- The thumb slides this piece to free a knife's lock and then drag the blade slider along; it also presses down with about 12 N, which must not reach the lock.
- Datum: slider middle, z = 0 on the channel floor. Features repeat after half a turn about z.
- Slider base: body 8 mm wide, x = ±12.4, top at z = 3.5; cut down to z = 2.25 or lower where x > 2.1 and y > 1.05.
- The cap stays on the base but shifts 2.6 mm each way, then takes it along. For this the base has a slot, x = 4 to 13.2, y = 2.45 to 4.15, with a ledge facing down at z = 1.6.
- Pawl head: face at x = 6.7, y = 1.7, top at z = 4.7; to be pushed 2.45 mm toward the middle. A spring lies between the two heads.
- Handle: face at z = 7.2, slot 9.2 mm wide.
- Gloves, dust, oil; 500,000 a year.

Sliding on metal, snapping on once and shrugging off oil all point to acetal, injection moulded with a slide on each side for the hooks.

The head is 33 x 9.4 mm, 0.3 mm above the handle's face, crowned and crossed by 26 ribs at 1.2 mm pitch for a gloved thumb. An 8 mm wide skirt goes down through the slot. Its hollow is 30 mm long over a 24.8 mm body, which gives the 2.6 mm shift each way; then its end drives the base.

Two pushers stand 0.15 mm from the pawl heads. Pressed down, the skirt lands on the base after 0.15 mm, and the middle rib still clears the heads by 0.3 mm, so the thumb cannot hold a pawl.

Each hook is 3.6 mm wide and about 6 mm long, slit free of the skirt. It bends 0.5 mm to pass the ledge: 1.5 x 1.0 x 0.5 / 6.05² = 2 % strain, which acetal takes.

CAD program (CadQuery, mm):

```python
"""Thumb cap."""

import math

import cadquery as cq

ROOM = 2.4
DRAFT = 1.5
CAP_L, CAP_W, CAP_R, RIBS, RIB_PITCH, RIB_R = 33, 9.4, 2, 26, 1.2, 0.4
PLAY = 0.15
BODY_W = 8
BODY_X = 12.4
BODY_Z = 3.5
POST_X = 4.2
HEAD = (1.6, 6.8)
HEAD_R = 0.9
HEAD_Z = 4.7
SHIFT, PUSHER_Y = 2.6, (1.2, 2.2)  # the cap's shift turns one pawl out of its rack
CAP_Z, CAP_EDGE, CAP_CROWN, CAP_WALL, CAP_BRIM = 7.5, 1.6, 2.4, 0.9, 0.5
HEAD_ROOM = 0.3  # the cap's rib stays so far above the pawls' heads when the thumb presses the cap onto the base
HOOK_X = 8.6
HOOK_L = 3.6
HOOK_Z = 0.5
HOOK_SLIT = 1
BARB = 0.65
LEDGE_Z = 1.6
PUSHER_X = POST_X + HEAD[0] + HEAD_R + PLAY
SIDES = (1, -1)


def across(width):
    return -width / 2, width / 2


def rounded(length, width, radius):
    """A rectangle with rounded corners."""
    return cq.Sketch().rect(length, width).vertices().fillet(radius)


def drafted(x, y, start, end, angle):
    """A sharp-edged prism between pairs of limits that widens from z = start to end by the draft angle."""
    slope = (end - start) * math.tan(math.radians(angle))
    length, width = x[1] - x[0] + 2 * slope, y[1] - y[0] + 2 * slope
    # The wedge stands on its wide end and points down
    plane = cq.Plane(origin=(sum(x) / 2, sum(y) / 2, end), xDir=(1, 0, 0), normal=(0, 1, 0))
    return cq.Workplane(plane).wedge(
        length, end - start, width, slope, slope, length - slope, width - slope, centered=(True, False, True)
    )


outer, inner, low, hollow = BODY_W / 2, BODY_W / 2 - CAP_WALL, BODY_Z + PLAY, 2 * (BODY_X + SHIFT)

# Crowned head with cross ribs
rise = CAP_CROWN - CAP_EDGE
crown_r = ((CAP_L / 2) ** 2 + rise**2) / (2 * rise)
angles = [(i - (RIBS - 1) / 2) * RIB_PITCH / crown_r for i in range(RIBS)]
ribs = (
    cq.Workplane("XZ")
    .pushPoints(
        [(crown_r * math.sin(a), CAP_Z + CAP_CROWN - crown_r * (1 - math.cos(a)) - RIB_R / 4) for a in angles]
    )
    .circle(RIB_R)
    .extrude(CAP_W / 2, both=True)
)
outline = (
    cq.Workplane("XY", origin=(0, 0, CAP_Z))
    .placeSketch(rounded(CAP_L, CAP_W, CAP_R))
    .extrude(2 * CAP_CROWN, taper=DRAFT)
)
part = (
    cq.Workplane("XZ")
    .moveTo(-CAP_L / 2, CAP_Z + CAP_EDGE)
    .threePointArc((0, CAP_Z + CAP_CROWN), (CAP_L / 2, CAP_Z + CAP_EDGE))
    .lineTo(CAP_L / 2, CAP_Z)
    .lineTo(-CAP_L / 2, CAP_Z)
    .close()
    .extrude(CAP_W / 2, both=True)
    .union(ribs)
    .intersect(outline)
)

# Skirt; its ends reach down past the base's body and stop the shift
skirt = (
    cq.Workplane("XY", origin=(0, 0, ROOM))
    .placeSketch(rounded(CAP_L - 2 * CAP_BRIM, BODY_W, 1))
    .extrude(CAP_Z - ROOM, taper=-1)
)
passage = cq.Workplane("XY").box(hollow, CAP_W, low, centered=(True, True, False))
pocket = (
    cq.Workplane("XY", origin=(0, 0, low))
    .placeSketch(rounded(hollow, 2 * inner, 0.6))
    .extrude(CAP_Z - low, taper=1)
)
part = part.union(skirt).cut(passage).cut(pocket)

# Two pushers that bear on the pawls' heads, and a rib that keeps spring and pawls down
pusher = drafted((PUSHER_X, BODY_X + SHIFT + CAP_WALL / 2), PUSHER_Y, ROOM, CAP_Z, 0.5)
rib = drafted(across(2 * (POST_X + HEAD_R)), across(CAP_WALL), HEAD_Z + PLAY + HEAD_ROOM, CAP_Z, 1)
part = part.union(pusher).union(pusher.rotate((0, 0, 0), (0, 0, 1), 180)).union(rib)

# Hooks with a lead-in, slit free of the skirt
catch = LEDGE_Z - PLAY
hook = [
    (inner - 0.1, CAP_Z),
    (inner, HOOK_Z),
    (outer, HOOK_Z),
    (outer + BARB, catch - 0.2),
    (outer + BARB, catch),
    (outer, catch),
    (outer, CAP_Z),
]
for side in SIDES:
    slit = cq.Workplane("XY", origin=(side * HOOK_X, side * (inner - 0.2 + CAP_W) / 2, low)).box(
        HOOK_L + 2 * HOOK_SLIT, CAP_W - (inner - 0.2), CAP_Z - low, centered=(True, True, False)
    )
    catcher = (
        cq.Workplane("YZ", origin=(side * HOOK_X, 0, 0))
        .polyline([(side * y, z) for y, z in hook])
        .close()
        .extrude(HOOK_L / 2, both=True)
    )
    part = part.cut(slit).union(catcher)

result = part
```
